Rear body of an 8 kg indoor air conditioner, 200,000 a year. Datum x/y/z: wall, mid-length, underside, in mm.

Four 40 mm hooks (y ±90, ±195, bearing at z 269) and two feet (y ±75) carry it; allow three times the weight. The front frame meets it at x 62, outline 800x283, clipping at y −290, −70, 230. A 95 mm wheel turns about 100/–/122 in round rubber mounts, 26 mm (y −344) and 44 mm (y 298, 353); air leaves over a lip at 61/–/50.

Neighbours' screw faces: 191/−382/88, 148/330/247, 148/352/68, 85/−382/63, 85/331/73, 100/292/88, 100/359/88, 100/325.5/168.5; coil, from behind: y −351, 284, z 213, 237. Filter tongues, 14x2, enter at z 256, y −302.5, −72.5, 10.5, 240.5. Drain spigots: 42/−356/63, 42/288/63.

Pipes descend at y 385; they, cord and hose leave left, right or below. Water behind the coil must reach the left tray, even 1° out of level.

One moulding can hang the unit, guide the air and catch the water, so this is a HIPS injection moulding with 2.5 mm walls, drawn front and back with slides for the sides, underside and gutter.

- **Scroll:** a radius of 78 passes the wheel at 5 mm and ends at the outlet's lip. The space behind it becomes the recess for pipes and hose.
- **Gutter:** it runs behind the scroll's top, 16 mm deep and 677 long. At 1° the water rises 12 mm at the far end, so it stays in. An 8 mm spout empties over the left tray.
- **Mounts:** 2 mm ribs with round seats carry the rubber mounts.
- **Screw posts:** they are hollow from behind, which keeps their walls thin, with 2.8 mm pilots for 3.5 mm tapping screws.
- **Hanging:** 42 mm slots take the hooks, and barbs in the floor catch the feet.
- **Exits:** grooves 1.1 mm deep outline knockouts in both sides and the underside, with notches for a blade.

The part in FreeCAD (millimetres):

```python
"""Chassis."""

import FreeCAD as App
import Part
from FreeCAD import Vector
from math import radians, sqrt, tan

HALF = 400
HEIGHT = 283
SEAM = 62
WALL = 2.5
EDGE = 5
DRAFT = 0.6
SLOPE = tan(radians(DRAFT))
KNOCKOUT_Y, SIDE_KNOCKOUT, FLOOR_KNOCKOUT = (-324, 324), (53, 7, 67), (50, 58)
GRILLE_X = 4.3
TONGUE_HALF = 378
MIDDLE = -31
PAN_TAB_X = 85
SPIGOTS = [(-356, 63), (288, 63)]
BACK_X, SCROLL, SCROLL_R, SHELF_Z, GUTTER_Z, GUTTER_Y = 7, (117, 103), 78, 149, 165, (-366, 311)
FAN = (100, 122)
SEAT_D = 26
SEAT_Y = -343
MOTOR_Y = 325.5
MOTOR_LENGTH = 45
RING_D = 44
COIL_Y = (-341, 274)
TAIL_Y = 385
PLATE = 1
PLATE_SCREW_Z = (213, 237)
PLATE_SCREW_OUT = 9
FILTER_Z = 256
FILTER_PITCH = 313
FILTER_TONGUE = 115
FILTER_Y = [MIDDLE - FILTER_PITCH / 2, MIDDLE + FILTER_PITCH / 2]
TONGUE_Y = [y + s * FILTER_TONGUE for y in FILTER_Y for s in (-1, 1)]
SHEET, MOUNT_HALF, HOOK_Y, HOOK_WIDTH, HOOK_Z, FOOT_Y = 1, 224, (-195, -90, 90, 195), 40, 269, (-75, 75)
BOX_X = (148, 189)
PILOT = 2.8
FRAME_SCREWS, FRAME_SCREW_X = [(-382, 88), (297, 88)], 191
PAN_SCREWS = [(-382, 63), (331, 73)]
BOX_SCREWS = [(330, 247), (352, 68)]
MOTOR_SCREWS = [(MOTOR_Y + a, FAN[1] + b) for a, b in ((-33.5, -34), (33.5, -34), (0, 46.5))]
X, Y = Vector(1, 0, 0), Vector(0, 1, 0)
FRONT, BACK, UP, DOWN = (1, 0), (-1, 0), (0, 1), (0, -1)


def section(corners, y):
    """A face through corners, at y. A corner written as a list lies on an arc between its neighbours."""
    corners = corners + corners[:1]
    points = [Vector(x, y, z) for x, z in corners]
    edges = []
    for i in range(len(corners) - 1):
        if isinstance(corners[i], list):
            edges.append(Part.Arc(points[i - 1], points[i], points[i + 1]).toShape())
        elif not isinstance(corners[i + 1], list):
            edges.append(Part.LineSegment(points[i], points[i + 1]).toShape())
    return Part.Face(Part.Wire(edges))


def bar(corners, y0, y1, root=(0, 0), opens=(0, 0)):
    """A section in x and z that runs from y0 to y1 at root; its ends spread by the draft toward opens."""
    body = section(corners, y0 - 5).extrude(Vector(0, y1 - y0 + 10, 0))
    for y, way in ((y0, 1), (y1, -1)):
        normal = Vector(opens[0] * SLOPE, way, opens[1] * SLOPE)
        end = Part.makeBox(2000, 2000, 50, Vector(-1000, -1000, -50))
        end.Placement = App.Placement(Vector(root[0], y, root[1]), App.Rotation(Vector(0, 0, 1), normal))
        body = body.cut(end)
    return body


def peg(at, way, d, length, draft=0):
    """A round of diameter d at its start, which grows by its draft."""
    if draft:
        return Part.makeCone(d / 2, d / 2 + length * tan(radians(draft)), length, Vector(*at), way)
    return Part.makeCylinder(d / 2, length, Vector(*at), way)


def pilot(at, way, d, depth):
    """A cored hole for a tapping screw."""
    return peg(at, way, d, depth, -DRAFT)


def pad(at, way, size, length, draft=DRAFT):
    """A rectangle at its start, which grows by its draft. It runs along x, and size is (y, z)."""
    grow = 2 * length * tan(radians(draft))
    x, y, z = at
    ends = []
    for end_x, width, height in ((x, *size), (x + way.x * length, size[0] + grow, size[1] + grow)):
        signs = ((-1, -1), (1, -1), (1, 1), (-1, 1), (-1, -1))
        ends.append(Part.makePolygon([Vector(end_x, y + a * width / 2, z + b * height / 2) for a, b in signs]))
    return Part.makeLoft(ends, True, True)


def block(xs, ys, zs):
    size = [max(v) - min(v) for v in (xs, ys, zs)]
    return Part.makeBox(*size, Vector(min(xs), min(ys), min(zs)))


def post(x, y, z, root=0):
    """A hollow post from the back, with a screw boss at x."""
    return [peg((x, y, z), -X, 7, 12, DRAFT), peg((x - 11, y, z), -X, 13, x - 11 - root, 1.5)]


def post_bore(x, y, z):
    return peg((x - 13.5, y, z), -X, 8.6, x, 1.5)


def back_wall(z, behind=0):
    return BACK_X + (280 - z) * SLOPE - behind, z


def scroll(z, behind=0):
    return SCROLL[0] - sqrt((SCROLL_R + behind) ** 2 - (z - SCROLL[1]) ** 2), z


def at_y(point, y):
    return point[0], y, point[1]


CHASSIS_POSTS = [
    (FRAME_SCREW_X, *FRAME_SCREWS[0]),
    *[(PAN_TAB_X, *s) for s in PAN_SCREWS],
    *[(BOX_X[0], *s) for s in BOX_SCREWS],
    *[(FAN[0], *s) for s in MOTOR_SCREWS],
]
PLATE_SCREWS = [(y + side * (PLATE + PLATE_SCREW_OUT), z) for y, side in zip(COIL_Y, (-1, 1)) for z in PLATE_SCREW_Z]
RING_Y = [MOTOR_Y - MOTOR_LENGTH / 2 - 5, MOTOR_Y + MOTOR_LENGTH / 2 + 5]
SPRUE_Z = 157
UNDER_GUTTER = [scroll(SHELF_Z - 3, WALL), back_wall(SHELF_Z - 1.5, WALL)]


def chassis_back():
    """The room behind the back wall and the scroll; pipes and hose lie in its lower part."""
    corners = [(-5, 2.3), (57.5, 3), (57.5, 48.8), list(scroll(100, WALL)), *UNDER_GUTTER, back_wall(278.3, WALL), (-5, 278.5)]
    return bar(corners, WALL - HALF, HALF - WALL, (0, 0), BACK)


def gutter_room():
    """The room between the rim's lip and its ends; the shelf is its floor."""
    corners = [(0, SHELF_Z - 5), scroll(SHELF_Z - 5, WALL), list(scroll(158, WALL)), scroll(GUTTER_Z + 1, WALL), (0, GUTTER_Z + 1)]
    return bar(corners, *GUTTER_Y, (0, SHELF_Z), UP)


def knockout(at, turn, width, depth):
    """The groove round a pipe knockout, which is broken out on site."""
    half = width / 2
    x, z = depth - 20, half - 20  # centres of the round corners
    outer, inner = 20 * sqrt(0.5), 18.8 * sqrt(0.5)
    corners = [
        (0, -half),
        (x, -half),
        [x + outer, -z - outer],
        (depth, -z),
        (depth, z),
        [x + outer, z + outer],
        (x, half),
        (0, half),
        (0, half - 1.2),
        (x, half - 1.2),
        [x + inner, z + inner],
        (depth - 1.2, z),
        (depth - 1.2, -z),
        [x + inner, -z - inner],
        (x, 1.2 - half),
        (0, 1.2 - half),
    ]
    groove = section(corners, 0).extrude(Y * 1.1)
    groove.Placement = App.Placement(Vector(*at), App.Rotation(X, turn))
    return groove


def blade_notches(side, y):
    return [block((3, 8), (side * (HALF - 4), side * (HALF + 1)), (21, 31)), block((3, 9), (y + side * 20, y + side * 29), (-1, 3))]


def foot_windows():
    """. The mould reaches through them to the barbs for the wall plate; the frame's lower strip rests in them."""
    return [pad((5.4, y, 5.9), X, (14, 7), 58) for y in FOOT_Y]


part = block((0, SEAM), (-HALF, HALF), (0, HEIGHT))
part = part.makeFillet(EDGE, [e for e in part.Edges if e.BoundBox.XLength > SEAM / 2])
front = [(70, 280.9), back_wall(280.2), back_wall(SHELF_Z + 1), scroll(SHELF_Z - 0.5), list(scroll(100)), (60, 49.8), (60, 2.9), (70, 2.7)]
part = part.cut(bar(front, WALL - HALF, HALF - WALL, (SEAM, 0), FRONT))
part = part.cut(block((-1, 70), (-TONGUE_HALF - 0.5, TONGUE_HALF + 0.5), (279.6, 290)))
part = part.fuse(block((0, BACK_X), (-TONGUE_HALF + 5, TONGUE_HALF - 5), (279, 280.65)))
for y in (-290, -70, 230):  # barbs for the frame's top
    barb = [(GRILLE_X + 0.2, 280), (BACK_X, 280), (BACK_X, 280.65), (GRILLE_X + 0.7, 282.7), (GRILLE_X + 0.2, 282.7)]
    part = part.fuse(bar(barb, y - 8, y + 8))

# Top of the scroll, with the rear gutter behind it and a spout over the pan
rim = [(7, SHELF_Z - 2), scroll(SHELF_Z - 2, 1), scroll(SHELF_Z - 0.5), list(scroll(158)), scroll(GUTTER_Z), (7, GUTTER_Z)]
gutter = bar(rim, GUTTER_Y[0] - 2.2, GUTTER_Y[1] + 2.2, (70, 0), BACK)
gutter = gutter.fuse(peg((74, SPIGOTS[0][0], SHELF_Z + 4), -X, 12, 26, DRAFT))
gutter = gutter.cut(gutter_room())
gutter = gutter.cut(peg((48, SPIGOTS[0][0], SHELF_Z + 4), X, 8, 27, DRAFT))
part = part.fuse(gutter)

# Cradles for the bearing and the motor
for y, d, high in [(SEAT_Y - 1.2, SEAT_D, 38), *[(y, RING_D, 51) for y in RING_Y]]:
    part = part.fuse(pad(at_y(FAN, y), -X, (2, high), 70))
    part = part.cut(peg(at_y(FAN, y - 3), Y, d, 6))

for place in CHASSIS_POSTS:
    for piece in post(*place, root=5):
        part = part.fuse(piece)
part = part.cut(chassis_back())
for place in CHASSIS_POSTS:
    part = part.cut(post_bore(*place)).cut(pilot(place, -X, PILOT, 14))

part = part.fuse(peg((0, 0, SPRUE_Z), X, 4.5, 6.5, 1))
for y in (-MOUNT_HALF + 15, MOUNT_HALF - 15):  # pads that bear on the wall plate
    part = part.fuse(pad((SHEET, y, SHELF_Z + 8), X, (2, 16), 6))
for prong in ([(3, 27), (59, 26.4), (59, 35.4), (3, 34.8)], [(3, 56.4), (53, 55.9), (47.5, 64.5), (3, 64)]):  # fork for the drain hose
    part = part.fuse(bar(prong, 99.3, 100.7, (3, 0), FRONT))
for y in FOOT_Y:  # barbs behind the wall plate's feet
    part = part.fuse(bar([(0.5, 2), (5.4, 2), (4.9, 4.4), (4.2, 4.4), (0.5, 2.4)], y - 6, y + 6))
ramp = [(BACK_X, FILTER_Z - 0.3), (BACK_X + 3.2, FILTER_Z - 6), (BACK_X + 4.3, SHELF_Z), (BACK_X, SHELF_Z)]
for y in TONGUE_Y:  # ramps that lead the filters' tongues into their slots
    part = part.fuse(bar(ramp, y - 0.6, y + 0.6, (0, FILTER_Z), DOWN))

# Ways for pipes, cord and hose; slots for hooks and filters
openings = [
    pad((40, 257, 25.6), X, (274, 44), 30),
    pad((8.6, TAIL_Y, 85), X, (23, 140), 60),
    pad((30, 370, 60), X, (13, 34), 40),
    *[peg((36, *s), X, 30, 36, DRAFT) for s in SPIGOTS],
    *foot_windows(),
    *[block((0, 9), (y - HOOK_WIDTH / 2 - 1, y + HOOK_WIDTH / 2 + 1), (HOOK_Z - 11, HOOK_Z)) for y in HOOK_Y],
    *[pad((0, y, FILTER_Z + 1.2), X, (17, 3), 9, 0) for y in TONGUE_Y],
    *[peg((0, *s), X, 5, 9) for s in PLATE_SCREWS],
]
for opening in openings:
    part = part.cut(opening)

# Knockouts in both sides and in the underside, each with a notch for a blade
deep, low, high = SIDE_KNOCKOUT
for side, y in zip((-1, 1), KNOCKOUT_Y):
    part = part.cut(knockout((10, side * HALF, (low + high) / 2), 90 + side * 90, high - low, deep - 10))
    part = part.cut(knockout((10, y, 0), 90, FLOOR_KNOCKOUT[1], FLOOR_KNOCKOUT[0] - 10))
    for notch in blade_notches(side, y):
        part = part.cut(notch)

result = part.removeSplitter()
Part.show(result)
```
